- Job: hold four digital vacuum switches on the front of a robot's arm, where the operator can read them.
- All positions are from the panel's centre, x across and z up.
- Arm: a flat face with M4 threads at (±46, ±56) and four 36 mm openings at (±21, ±24), one behind each switch.
- Switch: 32 × 32 mm body with a 10 mm round connector 14 mm long at the back. Two M3 threads, 7 mm deep, at (−10, −10) and (10, 10) from the switch's middle.
- The switches are mounted at the bench, and the panel then goes on as one unit.
- Load: 160 g of switches, with quick stops at up to 12 m/s².
- Oil mist, 45 °C.
- Yearly need: 100.

The load is a few newtons, so the panel only has to be flat, light and easy to take off. A laser-cut rectangle of 3 mm aluminium does this without a bend. Powder coating protects it from the oil mist.

It measures 110 × 130 mm with 8 mm corners, which leaves 9 mm from each M4 hole's centre to the nearest edge. At the given spacing the switch bodies stand 10 mm apart sideways and 16 mm apart in height.

Each switch has a 12 mm hole for its 10 mm connector and two 3.4 mm holes. Its M3 screws go in from the back; an 8 mm screw passes the 3 mm sheet and holds 5 mm of thread. The screw heads reach 17 mm from the switch's middle, so they sit inside the arm's 36 mm openings and the panel lies flat.

The model, in build123d:

```python
"""Gauge panel."""

import math
from functools import cache
from build123d import *

UP = (0, 0, 1)
RIGHT = (1, 0, 0)
BACK = (0, 1, 0)


def pm(half, middle=0):
    return [middle - half, middle + half]


def around(centres, pattern):
    return [(x + dx, y + dy) for x, y in centres for dx, dy in pattern]


def pairs(xs, ys):
    return [(x, y) for x in xs for y in ys]


CLEARANCE = {3: 3.4, 4: 4.5, 5: 5.5, 6: 6.6, 8: 9, 10: 11, 12: 13.5, 16: 17.5}
PANEL_W = 110
PANEL_H = 130
PANEL_T = 3
PANEL_SCREWS, GAUGES, GAUGE_SCREWS = pairs(pm(46), pm(56)), pairs(pm(21), pm(24)), [(-10, -10), (10, 10)]


def at(points, way=UP):
    """Places whose z axis points the given way."""
    return [Plane(origin=p, x_dir=BACK if way[0] else RIGHT, z_dir=way).location for p in points]


def on_y(points, y, way):
    return at([(x, y, z) for x, z in points], way)


def drill(places, d, depth):
    with Locations(*places):
        Hole(d / 2, depth)


def clear(places, m, depth):
    drill(places, CLEARANCE[m], depth)


def outline(points):
    """A closed outline; a third number rounds that corner."""
    corners = []
    for k, p in enumerate(points):
        here, before, after = (Vector(*q[:2]) for q in (p, points[k - 1], points[(k + 1) % len(points)]))
        if len(p) < 3 or not p[2]:
            corners.append((here, None, here))
            continue
        a, b = (before - here).normalized(), (after - here).normalized()
        half = math.radians(a.get_angle(b)) / 2
        run = p[2] / math.tan(half)
        corners.append((here + a * run, here + (a + b).normalized() * (p[2] / math.sin(half) - p[2]), here + b * run))
    if sum(p[0] * q[1] - q[0] * p[1] for p, q in zip(points, [*points[1:], points[0]])) < 0:
        corners = [c[::-1] for c in corners[::-1]]
    edges = []
    for (start, crown, end), following in zip(corners, corners[1:] + corners[:1]):
        if crown is not None:
            edges.append(Edge.make_three_point_arc(start, crown, end))
        if (following[0] - end).length > 1e-6:
            edges.append(Edge.make_line(end, following[0]))
    return Face(Wire(edges))


def rounded(x, y, r):
    return outline([(x[0], y[0], r), (x[1], y[0], r), (x[1], y[1], r), (x[0], y[1], r)])


def slab(section, axis, span, mode=Mode.ADD):
    """Extrudes a section along x (drawn in y, z), y (drawn in x, z) or z (drawn in x, y)."""
    plane = {"x": Plane.YZ.offset(span[0]), "y": Plane.XZ.offset(-span[1]), "z": Plane.XY.offset(span[0])}[axis]
    extrude(plane * section, amount=span[1] - span[0], dir=plane.z_dir, mode=mode)


@cache
def make_gauge_panel():
    with BuildPart() as part:
        slab(rounded(pm(PANEL_W / 2), pm(PANEL_H / 2), 8), "y", (-PANEL_T, 0))
        clear(on_y(PANEL_SCREWS, 0, BACK), 4, PANEL_T)
        clear(on_y(around(GAUGES, GAUGE_SCREWS), 0, BACK), 3, PANEL_T)
        drill(on_y(GAUGES, 0, BACK), 12, PANEL_T)
    return part.part


result = make_gauge_panel()
```
